This part carries the sliding tower of a benchtop pipettor; x runs back from the deck's rear face, y from the tower's middle. Its underside rests on rail blocks at x -57, y ±31 (M3, 25 x 20 mm) and a packing at x 96, y -4 (M3, 15 x 10). On top stand a screw bearing housing (screw at x 24, M4 at x 30, y ±20), an upright (M5 at x 67, y ±20), two gussets (M4 at x 34 and 132, y ±60) and two motors at x 104.5, y ±34, whose 13 and 17 mm pulleys hang below. The motors' plates (M4 at x 134, y ±22 and ±46) slide 4 mm forward and 2 mm back, to fit and tighten the belts. A cable chain ends at x -16, y 42 (M3); its two leads, 5 and 3.5 mm thick, run back at y 31.5, sunk in the top to pass under the tower's front panel at x 6. The tower's sheet cover, 140 mm wide, goes round the part from x 11 back. A belt shaft in 16 mm bearings stands at x -23, y -34, its idlers at x -35, y -20 and -48. It travels 85 mm each way through a deck opening 308 mm wide, whose top is 15 mm above the blocks, and must leave 25 mm for a finger. Its front part meets end stops 278 mm apart, and its drive pushes with 47 N at most. Tip loading lifts with 850 N at x -67. Yearly need: 300.

The deck opening sets the shape. Half of 308 mm, less 85 of travel and 25 for a finger, leaves 44 mm, so the neck is 88 mm wide. In front of it a 108 mm tongue spans the two front blocks; behind it the plate widens to 132 mm for the gussets. The finger's gap holds only beside the neck. Behind it the cover runs 85 + 70 - 154 = 1 mm past the opening's end, and in front of it the tongue closes on the end stops; either can pinch a finger put in from the back. Only the drive's limit of 47 N protects it there, so that limit must be set before the tower first runs.

The neck is also the weak section. The front blocks hold down 850 x 163 / 153 = 906 N, 69 mm ahead of the neck's rear end. At 12 mm thick, and leaving out the strip under the cable groove, that gives 62,500 / 1,848 = 34 MPa, low for 6061-T6. Twelve millimetres also leaves 3 mm under the opening's top.

All seats are milled and bored from one plate, so shaft, screw and rails keep their places. The shaft bearings press into one through bore of 15.985 mm. Two 26 mm holes let each motor go in with its pulley on. Screw heads for the blocks are sunk in the top, those for the upright in the underside.

The model, in CadQuery:

```python
"""Foot plate."""

import math
import cadquery as cq

TONGUE_HALF, NECK_HALF = 54, 44  # the tower's tongue, and its neck in the deck's slot
GUIDES = {15: (10, 40, 4.5, 32, 42, 16, 25, 20, 4), 9: (6.5, 20, 3.5, 20, 29, 10, 15, 10, 3)}  # MGN: rail height, pitch, counterbore; block width, length, top, holes and their depth
FRONT_RAIL_X = -57
FRONT_BLOCK_Y = 31
REAR_RAIL_X = 96
REAR_BLOCK_Y = -4
CHAIN_R = 14
CHAIN_X = -16
CHAIN_ENDS = {"base": (CHAIN_X, 86), "foot": (CHAIN_X, 42), "upright": (21 + 2 * CHAIN_R, 262), "carriage": (21, 18)}
BELT_T = 1.4
FOOT_T = 12
UPRIGHT_X = 62
UPRIGHT_T = 10
UPRIGHT_HALF = 56
GUSSET_T = 8
SCREW_X = 24
JACK = (-23, -34)
MOTORS = [(104.5, -34), (104.5, 34)]
ROLLER = 20
JACK_SEAT = 15.985
GROOVE_Y = 31.5
GROOVE_H = 5.5
SERVO_BOLTS = [(29.5, -12), (29.5, 12)]
IDLER_X, IDLER_D, BELT_BEND = -35, 13, ROLLER / math.pi - 0.25 + BELT_T / 2  # two idlers wrap the belt half round the roller
IDLERS = [(IDLER_X, JACK[1] + s * (BELT_BEND + BELT_T / 2 + IDLER_D / 2)) for s in (-1, 1)]
UPRIGHT_BOLTS = [(UPRIGHT_X + UPRIGHT_T / 2, y) for y in (-20, 20)]
GUSSET_FEET = [(x, s * (UPRIGHT_HALF + GUSSET_T / 2)) for s in (1, -1) for x in (34, 132)]
HOUSING_BOLTS = [(30, -20), (30, 20)]
CLEAR = {3: 3.4, 4: 4.5, 5: 5.5}


def xy(points, at):
    return [(at[0] + x, at[1] + y) for x, y in points]


def outline(points, depth):
    """A polygon, extruded down; a third number rounds that corner."""
    body = cq.Workplane("XY").polyline([p[:2] for p in points]).close().extrude(-depth)
    for x, y, r in points:
        body = body.edges(cq.selectors.NearestToPointSelector((x, y, -depth / 2))).fillet(r)
    return body


def mirrored(half):
    return half + [(p[0], -p[1], *p[2:]) for p in half[::-1]]


def block_holes(size, places):
    across, along = GUIDES[size][6:8]
    return [(s * across / 2, y + t * along / 2) for y in places for s in (-1, 1) for t in (-1, 1)]


FRONT_BLOCK_BOLTS = block_holes(15, (-FRONT_BLOCK_Y, FRONT_BLOCK_Y))
REAR_BLOCK_BOLTS = block_holes(9, (REAR_BLOCK_Y,))

plate = outline(mirrored([(-74.5, TONGUE_HALF, 4), (-9, TONGUE_HALF, 3), (-9, NECK_HALF, 6), (12, NECK_HALF, 6), (12, 66, 4), (143, 66, 4)]), FOOT_T)

result = (
    plate.faces(">Z").workplane(origin=(0, 0, 0))
    .pushPoints([(0, GROOVE_Y)]).slot2D(30 + 11, 11).cutBlind(-GROOVE_H)
    .pushPoints([(SCREW_X, 0)]).hole(18)
    .pushPoints([CHAIN_ENDS["foot"]]).hole(3)
    .pushPoints([JACK]).hole(JACK_SEAT)
    .pushPoints(MOTORS).hole(26)
    .pushPoints(HOUSING_BOLTS + IDLERS + [q for m in MOTORS for q in xy(SERVO_BOLTS, m)]).hole(4)
    .pushPoints(GUSSET_FEET).hole(CLEAR[4])
    .pushPoints(xy(FRONT_BLOCK_BOLTS, (FRONT_RAIL_X, 0))).cboreHole(CLEAR[3], 6, 3.5)
    .pushPoints(xy(REAR_BLOCK_BOLTS, (REAR_RAIL_X, 0))).cboreHole(CLEAR[3], 6, 2.5)
    .faces("<Z").workplane(origin=(0, 0, 0))
    .pushPoints(UPRIGHT_BOLTS).cboreHole(CLEAR[5], 10, 5.5)
)
```
